- Lower body of a six-rotor drone's hub: carries arms, landing gear and power board. 2,000 a year.
- Datum: hub centre, at the height of the arm axes.
- Six 40 mm arm tubes leave level, 60° apart, the first along x. Clamp blocks, 64 × 59, centred 113 out, stand 23 below datum. Each takes four M4 screws at ±27 along and ±24.5 across, and has two 4.7 mm locating holes at ±24.5 across. A rubber collar seals round each tube at 167.
- Four leg sockets bolt on from below, 26 under datum, centred at x ±108.7, y ±65, with M4 screws at ±12 and ±19.
- Round board, 116 across, underside 8 below datum, seven M3 screws: six at 51 from the centre, 60° apart starting 30° from x, and one at (-13.9, 8).
- A ring plate lies 23 above datum; eight M3 cover screws pass it at (±40, ±141) and (±122, ±71). The cover's skirt laps a lip on the tub's rim; the seam lies 29 above datum at the sides and falls to datum at front and back.
- Two battery leads, 7 mm each, enter from below through a grommet for an 18 mm hole.
- Loads: 103 N·m per arm, shared with the ring plate; 544 N per leg on landing.
- Outdoors in showers; the board needs cooling air.

One piece must join six arms, four legs and a board, so I mould it in PA6-GF30. Walls are 3.5 mm and the floor 3 mm. A grid of 1.6 mm ribs, 11 mm deep, runs under the floor and follows the clamp screws, where the arm moments enter. Above the floor, 2.2 mm ribs link each leg's four screw bosses.

Screws go into heat-set inserts, because service opens these joints again. Low pips place the clamps, and a ring under each leg position centres its socket.

The arm ports need slides. The four slanted ones are drawn along y, so those ports are oval. A flat pad carries the wall down round each port, to give the collar a full face.

Air enters at front and back through six slots each, into boxes that open upward inside. Spray that follows it leaves by six 3 mm drains, well under the board. Eight posts rise to the ring plate for the cover's screws.

The part in CadQuery (millimetres):

```python
"""Hub tub."""

import math
import cadquery as cq

ARMS = range(0, 360, 60)
ARM_Z = 520                      # arm axes above the ground; z is measured from these axes
DRAFT = 1
SIDES = (1, -1)
CORNERS = [(sx, sy) for sx in SIDES for sy in SIDES]
M3_INSERT, M4_INSERT = 4, 5      # holes for the stock heat-set inserts
HUB_R = 167                                # centre to each arm face
FACE_NOSE, FACE_FLANK, FACE_SIDE = 46, 53, 29   # half widths of the arm faces
VALLEY = (139, 65)                         # waist above each leg
HUB_CORNERS = (3, 3, 10, 3)                # radii: side arm, waist, flank, nose
SEAM_Z, DIP_Z = 29, 0                      # seam between tub and canopy: at the sides, at nose and tail
DIP_TOP, DIP_FOOT = 10, 38                 # where the seam starts and ends its fall, beside the arm axis
KNEE_Z, KEEL_Z, KEEL_INSET = -8, -37, 11.5
RAMP_X, RAMP = 118, 12.5                   # the keel rises under the two side arms: where, and degrees
TUB_WALL, LIP_INSET, LIP_H = 3.5, 2.3, 3
FLOOR_Z, FLOOR_T = -23, 3
RIB_T, PAD_HALF = 1.6, 32                  # rib grid under the floor
BAY_Y = 104                                # outer edge of the leg bays
ARM_PORT, PORT_PAD = 22, 52                # a pad carries the wall down round each port, for the collar to seal on
VENTS, VENT_PITCH, VENT_RIB, VENT_TOP, VENT_BACK = 6, 11, 2, -10, 148
VENT_DECK = -7.5
GROMMET_AT, GROMMET_HOLE = (78, -45), 18
BAY_RIB_T, BAY_RIB_H = 2.2, 13             # ribs that carry each leg socket's four screws
DRAINS, DRAIN_D = [*((sx * 9, sy * 95) for sx, sy in CORNERS), (0, 30), (0, -30)], 3   # let out spray that comes through the vents
CANOPY_SCREWS = [(sx * x, sy * y) for x, y in ((40, 141), (122, 71)) for sx, sy in CORNERS]
CLAMP_R = 113
CLAMP_PITCH, CLAMP_SPAN = 54, 49
CLAMP_H = -FLOOR_Z
CLAMP_SCREWS = [(sx * CLAMP_PITCH / 2, sy * CLAMP_SPAN / 2) for sx, sy in CORNERS]
DOWELS, DOWEL_D, DOWEL_H, DOWEL_PLAY = [(0, s * CLAMP_SPAN / 2) for s in SIDES], 4.2, 2.5, 0.2        # pips locate the clamps on the floor
BOARD_Z = -8
BOARD_SCREW_R = 51
LEAD_WAY = -30                                              # the leads come in between two arms
GUARD_SCREWS = (BOARD_SCREW_R, -16)
TRACK, LEG_SPAN, SPLAY = 566, 130, 20
FOOT_D = 30
SKID_Z = FOOT_D / 2
LEG_TOP = (ARM_Z + FLOOR_Z - FLOOR_T - SKID_Z) / math.cos(math.radians(SPLAY))
LEG_TOP_X = TRACK / 2 - LEG_TOP * math.sin(math.radians(SPLAY))
SHOE_SCREWS = [(sx * 12, sy * 19) for sx, sy in CORNERS]
SHOE_PILOT = (16.4, 1.5)                                    # a ring under the tub enters each socket's throat


def tan(degrees):
    return math.tan(math.radians(degrees))


def spun(x, y, degrees):
    c, s = math.cos(math.radians(degrees)), math.sin(math.radians(degrees))
    return x * c - y * s, x * s + y * c


def turned(solid, angles=(0, 180)):
    """Copies of a solid, turned about the hub's axis."""
    return [solid.rotate(cq.Vector(0, 0, 0), cq.Vector(0, 0, 1), a) for a in angles]


def less(body, solids):
    return body.cut(*solids).clean()


def plus(body, solids):
    return body.fuse(*solids).clean()


def outline(points, radius=0, offset=0, on="XY"):
    """A polygon, its corners rounded by one radius or by one each."""
    radii = list(zip(points, radius if isinstance(radius, list) else [radius] * len(points)))
    anticlockwise = sum(a[0] * b[1] - a[1] * b[0] for a, b in zip(points, points[1:] + points[:1])) > 0
    ring = [cq.Vector(x, y, 0) for x, y in (points if anticlockwise else points[::-1])]
    face = cq.Face.makeFromWires(cq.Wire.makePolygon(ring, close=True))
    for size in sorted({r for _, r in radii if r}):
        corners = [min(face.Vertices(), key=lambda v: math.dist(v.toTuple()[:2], p)) for p, r in radii if r == size]
        face = face.fillet2D(size, corners)
    sheet = cq.Workplane(on).workplane(offset=offset)
    return sheet.newObject([face.outerWire().moved(cq.Location(sheet.plane))]).toPending()


def oblong(x0, x1, y0, y1, radius=0, offset=0):
    return outline([(x0, y0), (x1, y0), (x1, y1), (x0, y1)], radius, offset)


def peg(at, way, d, length, draft=0):
    """A round boss or hole from a point along a direction; with draft it narrows on the way."""
    at, way = cq.Vector(*at), cq.Vector(*way)
    if draft:
        return cq.Solid.makeCone(d / 2, d / 2 - length * tan(draft), length, at, way)
    return cq.Solid.makeCylinder(d / 2, length, at, way)


def drafted(sketch, amount, draft=DRAFT):
    """A prism that narrows away from its sketch."""
    return sketch.extrude(amount, taper=draft).val()


def plan(inset, z):
    """The hub's outline at height z, set in from the seam."""
    quarter = [(HUB_R, FACE_SIDE), VALLEY, spun(HUB_R, -FACE_FLANK, 60), spun(HUB_R, FACE_NOSE, 60)]
    half = quarter + [(-x, y) for x, y in reversed(quarter)]
    ring = [cq.Vector(x, y, 0) for x, y in half + [(-x, -y) for x, y in half]]
    inward = [cq.Vector(0, 0, 1).cross(b - a).normalized() for a, b in zip(ring, ring[1:] + ring[:1])]
    points = [p + (a + b) * (inset / (1 + a.dot(b))) for p, a, b in zip(ring, inward[-1:] + inward[:-1], inward)]
    return outline([(p.x, p.y) for p in points], 2 * [*HUB_CORNERS, *reversed(HUB_CORNERS)], z)


def banded(*levels):
    """A body through the hub's outline at (inset, z) levels."""
    return cq.Solid.makeLoft([plan(inset, z).val() for inset, z in levels], True)


def tub_body(wall=0, top=SEAM_Z + 2 * LIP_H, bottom=KEEL_Z):
    """The tub's outer skin, or the skin that lies a wall's thickness within it."""
    knee = (SEAM_Z - KNEE_Z) * tan(DRAFT)
    keel = knee + (KEEL_INSET - knee) * (KNEE_Z - bottom) / (KNEE_Z - KEEL_Z)
    return banded((keel + wall, bottom), (knee + wall, KNEE_Z), ((SEAM_Z - top) * tan(DRAFT) + wall, top))


def below_seam(lift=0, reach=260):
    """All that lies under the seam, which falls between the arms at nose and tail."""
    def dip(side, z):
        apex = 2 * side
        x, y = spun(2 * reach, side, 60)
        return outline([(0, apex), (x, y), (-x, y)], offset=z + lift).val()

    run = (DIP_FOOT - DIP_TOP) / (SEAM_Z - DIP_Z)
    notch = cq.Solid.makeLoft([dip(DIP_FOOT, DIP_Z), dip(DIP_TOP - run, SEAM_Z + 1)], True)
    block = cq.Workplane(origin=(0, 0, SEAM_Z + lift - reach)).box(2 * reach, 2 * reach, reach, centered=(True, True, False))
    return block.val().cut(*turned(notch))


def arm_port(angle, reach=240):
    """The opening for one arm tube. Those of the four slanted arms are drawn along y, so they are oval."""
    if angle % 180 == 0:
        return peg((*spun(reach, 0, angle), 0), (*spun(-1, 0, angle), 0), 2 * ARM_PORT + 2, reach - HUB_R + 12, 0.7)
    x, y = spun(HUB_R - 2.5, 0, angle)
    way = math.copysign(1, y)
    port = (
        cq.Workplane(cq.Plane((x, way * (abs(y) - 25), 0), (0, 0, 1), (0, way, 0)))
        .ellipse(ARM_PORT - 0.3, ARM_PORT - 2.5 - 0.3)
        .workplane(offset=reach - abs(y) + 25)
        .ellipse(ARM_PORT + 1.1, ARM_PORT - 2.5 + 1.1)
        .loft(ruled=True)
    )
    within = cq.Workplane(origin=(HUB_R - 112, 0, 0)).box(100, 200, 100, centered=(False, True, True))
    return port.val().cut(*turned(within.val(), [angle]))


def arm_face(sunk):
    """The plane of the drafted wall at the first arm, sunk by so much; its z points outward."""
    return cq.Plane((HUB_R - sunk, 0, SEAM_Z), (0, 1, 0), (1, 0, -tan(DRAFT)))


def leg_bay(sx, sy, grow=0):
    """The plan of the recess for one leg socket, at the keel."""
    side = PAD_HALF + RIB_T / 2 - grow
    edge = BAY_Y + grow
    points = [(side / tan(30), side), (200, side), (200, edge), (edge * tan(30) + side / math.cos(math.radians(30)), edge)]
    return [(sx * x, sy * y) for x, y in points]


ROOT_SCREWS = [spun(CLAMP_R + x, y, a) for a in ARMS for x, y in CLAMP_SCREWS]
ROOT_DOWELS = [spun(CLAMP_R + x, y, a) for a in ARMS for x, y in DOWELS]
RIM_SCREWS = [spun(BOARD_SCREW_R, 0, LEAD_WAY + a) for a in ARMS[1:]]
BOARD_SCREWS = RIM_SCREWS + [spun(x, 0, LEAD_WAY) for x in GUARD_SCREWS]
GEAR_SCREWS = [(sx * (LEG_TOP_X + x), sy * LEG_SPAN / 2 + y) for sx, sy in CORNERS for x, y in SHOE_SCREWS]
VENT_HALF = (VENTS * VENT_PITCH - VENT_RIB) / 2
UP, DOWN = (0, 0, 1), (0, 0, -1)

under = FLOOR_Z - FLOOR_T
depth = under - KEEL_Z


def rib(x0, x1, y0, y1):
    return drafted(oblong(x0, x1, y0, y1, offset=under + 1), -depth - 3, 0.7)


# the pockets between the ribs under the floor
hollows = banded((KEEL_INSET + RIB_T, KEEL_Z - 1), (KEEL_INSET + RIB_T + 0.25, under))
half = RIB_T / 2 + 0.15
hexagon = PAD_HALF / tan(30)
hollows = less(hollows, turned(rib(0, HUB_R, -half, half), ARMS))
for r in (hexagon, CLAMP_R - CLAMP_PITCH / 2, CLAMP_R, CLAMP_R + CLAMP_PITCH / 2):
    hollows = less(hollows, turned(rib(r - half, r + half, -PAD_HALF, PAD_HALF), ARMS))
for side in SIDES:
    flank = rib(hexagon, HUB_R, side * PAD_HALF - half, side * PAD_HALF + half)
    hollows = less(hollows, turned(flank, (90 - 30 * side, 270 - 30 * side)))
hollows = less(hollows, turned(rib(-half, half, 2 * PAD_HALF, VENT_BACK)))
hollows = less(hollows, turned(rib(-28, 28, CLAMP_R - half, CLAMP_R + half)))
hollows = less(hollows, turned(rib(-VENT_HALF - 2.4, VENT_HALF + 2.4, VENT_BACK - 2.2, HUB_R)))
hollows = less(hollows, [drafted(outline(leg_bay(sx, sy, RIB_T + 0.4), offset=under + 1), -depth - 3, 0.7) for sx, sy in CORNERS])
hollows = less(hollows, [peg((x, y, under + 1), DOWN, 9.6, depth + 3, DRAFT) for x, y in ROOT_SCREWS + CANOPY_SCREWS[:4]])
hollows = less(hollows, [peg((0, 0, under + 1), DOWN, 6, depth + 3, DRAFT)])

# the inside, less its bosses and vent boxes
room = tub_body(TUB_WALL, SEAM_Z + 3 * LIP_H, FLOOR_Z)
room = less(room, [peg((x, y, FLOOR_Z - 1), UP, 8.6, BOARD_Z - FLOOR_Z + 1, DRAFT) for x, y in BOARD_SCREWS])
pip = DOWEL_D + 2 * CLAMP_H * tan(0.6) - DOWEL_PLAY
room = less(room, [peg((x, y, FLOOR_Z), UP, pip, DOWEL_H, 5) for x, y in ROOT_DOWELS])
room = less(room, [peg((x, y, FLOOR_Z - 1), UP, 10, 10, DRAFT) for x, y in GEAR_SCREWS])
half, (across, along) = BAY_RIB_T / 2, SHOE_SCREWS[0]
ribs = [(x - half, x + half, PAD_HALF - 1, BAY_Y) for x in (LEG_TOP_X - across, LEG_TOP_X + across)]
ribs += [(LEG_TOP_X - across, HUB_R, y - half, y + half) for y in (LEG_SPAN / 2 - along, LEG_SPAN / 2 + along)]
room = less(room, [
    drafted(oblong(sx * x0, sx * x1, sy * y0, sy * y1, offset=FLOOR_Z - 1), BAY_RIB_H + 1, 0.7)
    for x0, x1, y0, y1 in ribs for sx, sy in CORNERS
])
vent_box = oblong(-VENT_HALF - 2.4, VENT_HALF + 2.4, VENT_BACK - 2.2, HUB_R + 5, 2, FLOOR_Z - 1)
room = less(room, turned(drafted(vent_box, VENT_DECK - FLOOR_Z + 1)))

# a sunk frame with six upright slots, open at the top into the hub
lean = (VENT_TOP - KEEL_Z + 8) * tan(DRAFT)
frame = outline(
    [(-VENT_HALF - lean, KEEL_Z - 8), (VENT_HALF + lean, KEEL_Z - 8), (VENT_HALF, VENT_TOP), (-VENT_HALF, VENT_TOP)],
    4, VENT_BACK + 4, "XZ",
)
vents = less(frame.extrude(20).val(), [tub_body(1.2, bottom=KEEL_Z - 9)])
slot = (VENT_PITCH - VENT_RIB) / 2
slots_x = [(i - (VENTS - 1) / 2) * VENT_PITCH for i in range(VENTS)]
vents = plus(vents, [
    drafted(oblong(x - slot, x + slot, -HUB_R - 5, -VENT_BACK, offset=KEEL_Z - 1), VENT_TOP - 1 - KEEL_Z + 1, 0.6)
    for x in slots_x
])
vents = plus(vents, [
    drafted(oblong(x + 1 - slot, x + slot - 1, -VENT_BACK - 11, -VENT_BACK - 2, 1, VENT_TOP - 2), 6)
    for x in slots_x
])

pad = peg((HUB_R, 0, 0), (-1, 0, 0), PORT_PAD, KEEL_INSET)
pad = pad.cut(cq.Workplane(arm_face(0.05)).rect(200, 200).extrude(20).val())

tub = tub_body().intersect(below_seam())
tub = plus(tub, turned(pad, ARMS))
tub = plus(tub, [banded((LIP_INSET - 0.35, DIP_Z - 2), (LIP_INSET, SEAM_Z + 2 * LIP_H)).intersect(below_seam(LIP_H))])
tub = less(tub, [room])
tub = plus(tub, [peg((x, y, FLOOR_Z - 1), UP, 9.4, 2 * CLAMP_H + 1, 0.7) for x, y in CANOPY_SCREWS])
tub = less(tub, [hollows])
tub = less(tub, [drafted(outline(leg_bay(sx, sy), offset=KEEL_Z - 1), depth + 1) for sx, sy in CORNERS])
pilot, high = SHOE_PILOT
tops = [(sx * LEG_TOP_X, sy * LEG_SPAN / 2, under) for sx, sy in CORNERS]
tub = plus(tub, [peg(top, DOWN, pilot, high, 10).cut(peg(top, DOWN, pilot - 4, high, -10)) for top in tops])
ramp = outline(
    [(RAMP_X - 5, KEEL_Z - 5 * tan(RAMP)), (RAMP_X + 60, KEEL_Z - 5), (RAMP_X + 60, KEEL_Z + 60 * tan(RAMP))],
    offset=-LEG_SPAN / 2, on="XZ",
).extrude(LEG_SPAN).val()
tub = less(tub, turned(vents) + turned(ramp))
tub = less(tub, [arm_port(a) for a in ARMS])
tub = less(tub, [peg((x, y, FLOOR_Z + 1), DOWN, M4_INSERT, 12) for x, y in ROOT_SCREWS])
tub = less(tub, [peg((x, y, under - 1), UP, M4_INSERT, 11) for x, y in GEAR_SCREWS])
tub = less(tub, [peg((x, y, BOARD_Z), DOWN, M3_INSERT, 7) for x, y in BOARD_SCREWS])
tub = less(tub, [peg((x, y, BOARD_Z), DOWN, M3_INSERT - 0.1, BOARD_Z - FLOOR_Z, 0.7) for x, y in BOARD_SCREWS])
tub = less(tub, [peg((x, y, CLAMP_H), DOWN, M3_INSERT, 7) for x, y in CANOPY_SCREWS])
tub = less(tub, [peg((x, y, KEEL_Z - 1), UP, 5.7, CLAMP_H - 10 - KEEL_Z + 1, 0.7) for x, y in CANOPY_SCREWS])
tub = less(tub, [peg((*at, under - 1), UP, d, FLOOR_T + 2) for at, d in [(GROMMET_AT, GROMMET_HOLE), *((at, DRAIN_D) for at in DRAINS)]])

result = cq.Workplane(obj=tub)
```
